- Carries the weight of a cart's removable left side cover, about 2 kg, on the frame. Datum: cart's middle at floor level; x right, y rear, z up, mm.
- Cover: ABS sheet, inner face at x about -247 at z 895 and -236 at z 931, near y 75. The tab is bonded to it and comes off with it.
- Frame: a column top at z 895, x -205 to -185, y 65 to 145. Next to it lies a beam, level with it, with an M5 thread at (-150,75).
- A plastic deck lies over the beam, its underside at z 900.5 and its edge at x -166. The tab slides in under it from the side, and the screw comes down through the deck.
- Indoor use. 150 wanted yearly.

It is printed in ABS because the cover is ABS, and like bonds well to like.

The slot between beam and deck is 5.5 mm high, so the arm is 5.3 mm thick and slides in with 0.2 mm to spare. It is 30 mm wide and runs from x -140 out to the cover, resting on the column on its way. The cover's weight therefore bears on the column's outer edge, and the screw keeps the arm's inner end from rising. From the column's edge to the cover is 42 mm: 20 N x 42 mm / (30 x 5.3² / 6) is about 6 MPa, low for printed ABS. The screw sits 55 mm inside that edge and holds against 20 N x 42 mm / 55 mm, about 15 N, which is little for an M5.

A 30 x 5 mm end would be a poor glue joint, so the arm ends in an upright pad, 50 mm wide and 36 mm high. Its outer face follows the cover's curve with 0.2 mm for adhesive. The screw hole is 6.6 mm, so the cover can be shifted to even out its gaps.

The part in CadQuery (millimetres):

```python
"""Left tab."""

import math
import cadquery as cq

WALL = 3.5
BOND = 0.2
BODY_ROWS = [
    (40, -269, 281, -261, 284, 280, 259, 267, 54, 54, 42),
    (180, -263, 270, -251, 275, 270, 248, 256, 66, 80, 40),
    (290, -257, 256, -241, 267, 261, 239, 247, 78, 104, 38),
    (420, -254, 238, -231, 257, 250, 228, 235, 78, 124, 36),
    (560, -253, 224, -224, 243, 237, 216, 223, 72, 138, 35),
    (640, -251, 221, -219, 237, 231, 212, 219, 70, 140, 35),
    (785, -238, 216, -199, 234, 230, 212, 218, 66, 136, 35),
    (880, -212, 206, -170, 229, 226, 208, 215, 58, 124, 35),
    (960, -168, 195, -126, 213, 209, 194, 202, 50, 100, 35),
    (1020, -102, 180, -72, 192, 186, 150, 162, 44, 68, 32),
    (1050, -42, 162, -18, 171, 166, 116, 128, 40, 40, 26),
    (1066, -6, 136, 10, 142, 138, 94, 104, 36, 24, 20),
]
FLANK_Y = 52
GIRTH = (0, 150, 320, 590, 650, 850)  # mm round the waist, from the front's middle, at which front, corner, flank, rear corner and back begin and end
ARMOUR_LINE = [(0, 352, 0, 6), (95, 352, 0, 6), (112, 355, 2, 6), (165, 388, 2, 6), (230, 470, 3, 9), (320, 556, 4, 11), (470, 655, 4, 12), (545, 730, 4, 13), (600, 815, 2, 12), (640, 826, 0, 12), (850, 826, 0, 12)]
BLADE_FOOT = [(0, 556, 0, 16), (125, 556, 0, 16), (150, 560, 2, 16), (220, 604, 2, 10), (290, 720, 2, 6), (350, 850, 2, 6), (400, 925, 2, 6), (430, 938, 0, 6), (520, 950, 0, 6), (850, 950, 0, 6)]
SHOULDER_SWELL = [(0, 0), (300, 0), (400, 14), (500, 26), (590, 26), (650, 20), (700, 0), (850, 0)]
SWELL_Z = [(0, 700), (300, 820), (420, 885), (500, 900), (590, 858), (650, 845), (850, 845)]
SPINE_RAMP, SPINE_H = (4.52, 4.55), 1.5  # a band down the middle of the back: where its edge begins and ends round the skin, and how far it stands proud
TAB_AT, TAB_W, TAB_PAD = (150, 75), 30, (50, 36)  # a side cover's tab, screwed down between deck and stringer, and its bonded face
DECK_Z = 904
UPPER_Z = 895
CLEAR = {3: 3.4, 4: 4.5, 5: 5.5, 6: 6.6, 8: 9, 12: 13}


def smooth(table, at):
    """The values at a place, on curves through the table's rows that never overshoot them."""
    k = min(max(sum(row[0] <= at for row in table) - 1, 0), len(table) - 2)
    a, b = table[k], table[k + 1]
    h = b[0] - a[0]
    t = (at - a[0]) / h

    def slope(j, i):
        rates = [(q[i] - p[i]) / (q[0] - p[0]) for p, q in zip(table[max(j - 1, 0):j + 1], table[max(j - 1, 0) + 1:j + 2])]
        p, q = rates[0], rates[-1]
        return 2 * p * q / (p + q) if p * q > 0 else 0

    return [(1 + 2 * t) * (1 - t) ** 2 * a[i] + t * t * (3 - 2 * t) * b[i] + h * t * (1 - t) * ((1 - t) * slope(k, i) - t * slope(k + 1, i)) for i in range(1, len(a))]


def girth(u):
    k = min(max(int(u), 0), 4)
    return GIRTH[k] + (u - k) * (GIRTH[k + 1] - GIRTH[k])


def spine(u):
    return SPINE_H * min(max((u - SPINE_RAMP[0]) / (SPINE_RAMP[1] - SPINE_RAMP[0]), 0), 1)


def skin(u, z, proud=0):
    """A point on the cabinet's right half. u runs 0 to 5: front, front corner, flank, rear corner, back."""
    front, x1, y1, x2, x3, y3, back, across, along, rear = smooth(BODY_ROWS, z)
    p0, p1, p2, p3, p4 = complex(0, front), complex(x1, y1), complex(x2, FLANK_Y), complex(x3, y3), complex(0, back)
    a, b, c, d = (p + (q - p) / abs(q - p) * run for p, q, run in ((p1, p0, across), (p1, p2, along), (p3, p2, rear), (p3, p4, rear)))
    k = min(max(int(u), 0), 4)
    start, bend, end = ((p0, (p0 + a) / 2, a), (a, p1, b), (b, p2, c), (c, p3, d), (d, (d + p4) / 2, p4))[k]
    t = u - k
    way = (1 - t) * (bend - start) + t * (end - bend)
    over = z - smooth(SWELL_Z, girth(u))[0]
    fall = math.hypot(over / (240 if over < 0 else 170), 0.07)
    swell = smooth(SHOULDER_SWELL, girth(u))[0] * (math.hypot(1.07 - fall, 0.1) + 1.07 - fall) / 2
    out = -1j * way / abs(way)
    p = (1 - t) ** 2 * start + 2 * t * (1 - t) * bend + t * t * end + out * (proud + spine(u)) + out.real * swell
    return cq.Vector(p.real, p.imag, z)


def step(table, rising):
    """The two style lines at the foot and the head of a step; the skin stands proud above it if it is rising, else below."""

    def line(side):
        def at(u):
            (z, proud, ramp), ahead, behind = (smooth(table, girth(u) + d) for d in (0, 12, -12))
            return z + side * ramp / 2 * math.hypot(1, (ahead[0] - behind[0]) / 24), proud * ((side > 0) == rising)

        return at

    return [line(-1), line(1)]


RUNS = (0, 1, 2, 3, 4, *SPINE_RAMP, 5)
COLUMNS = (12, 12, 16, 8, 3, 2, 3)
ROWS = 12  # steps from the armour line up to the blade's foot
LINES = [*step(ARMOUR_LINE, True), *step(BLADE_FOOT, False)]


def point(band, u, f, less=0):
    (z0, p0), (z1, p1) = LINES[band](u), LINES[band + 1](u)
    return skin(u, z0 + (z1 - z0) * f, p0 + (p1 - p0) * f - less)


def normal(band, u, f):
    here, onward, upward = (point(band, v, g, spine(v)) for v, g in ((u, f), (u + 1e-3, f), (u, f + 1e-3)))
    return (onward - here).cross(upward - here).normalized()


def node(row, u, inset):
    """A point inset below the armour's skin."""
    f = row / ROWS
    out = normal(1, u, f)
    if row in (0, ROWS):  # where the skin bends into a step
        beyond = normal(0, u, 1) if row == 0 else normal(2, u, 0)
        out = (out + beyond) * (1 / (1 + out.dot(beyond)))
    here = point(1, u, f)
    if u in (0, 5):
        out = cq.Vector(0, out.y, out.z) * (out.dot(out) / (out.y ** 2 + out.z ** 2))
        here = cq.Vector(0, here.y, here.z)
    return here - out * inset


def section(row, inset):
    return cq.Wire.assembleEdges([
        cq.Edge.makeSpline([node(row, round(a + (b - a) * j / n, 6), inset) for j in range(n + 1)], parameters=list(range(n + 1)))
        for a, b, n in zip(RUNS, RUNS[1:], COLUMNS)
    ])


def flank(inset, depth):
    """The room behind the armour's right flank, inset below its skin."""
    armour = cq.Solid.makeLoft([section(row, inset) for row in range(ROWS + 1)])
    face = max(armour.Faces(), key=lambda f: f.Center().x)
    return cq.Workplane(obj=cq.Solid.extrudeLinear(face, cq.Vector(-depth, 0, 0)))


def make_right_tab():  # it carries the cover's weight on the column
    (x, y), (wide, high) = TAB_AT, TAB_PAD
    pad = (
        cq.Workplane("XY", origin=(skin(2.5, UPPER_Z + high).x - 12, y, UPPER_Z))
        .box(50, wide, high, centered=(False, True, False))
    )
    screw = cq.Workplane("XY", origin=(x, y, DECK_Z)).circle(CLEAR[6] / 2).extrude(-10)
    return (
        cq.Workplane("XY", origin=(x - 10, y, UPPER_Z))
        .box(130, TAB_W, DECK_Z - WALL - BOND - UPPER_Z, centered=(False, True, False))
        .union(pad)
        .intersect(flank(WALL + BOND, 150))
        .cut(screw)
    )


result = make_right_tab().mirror("YZ")
```
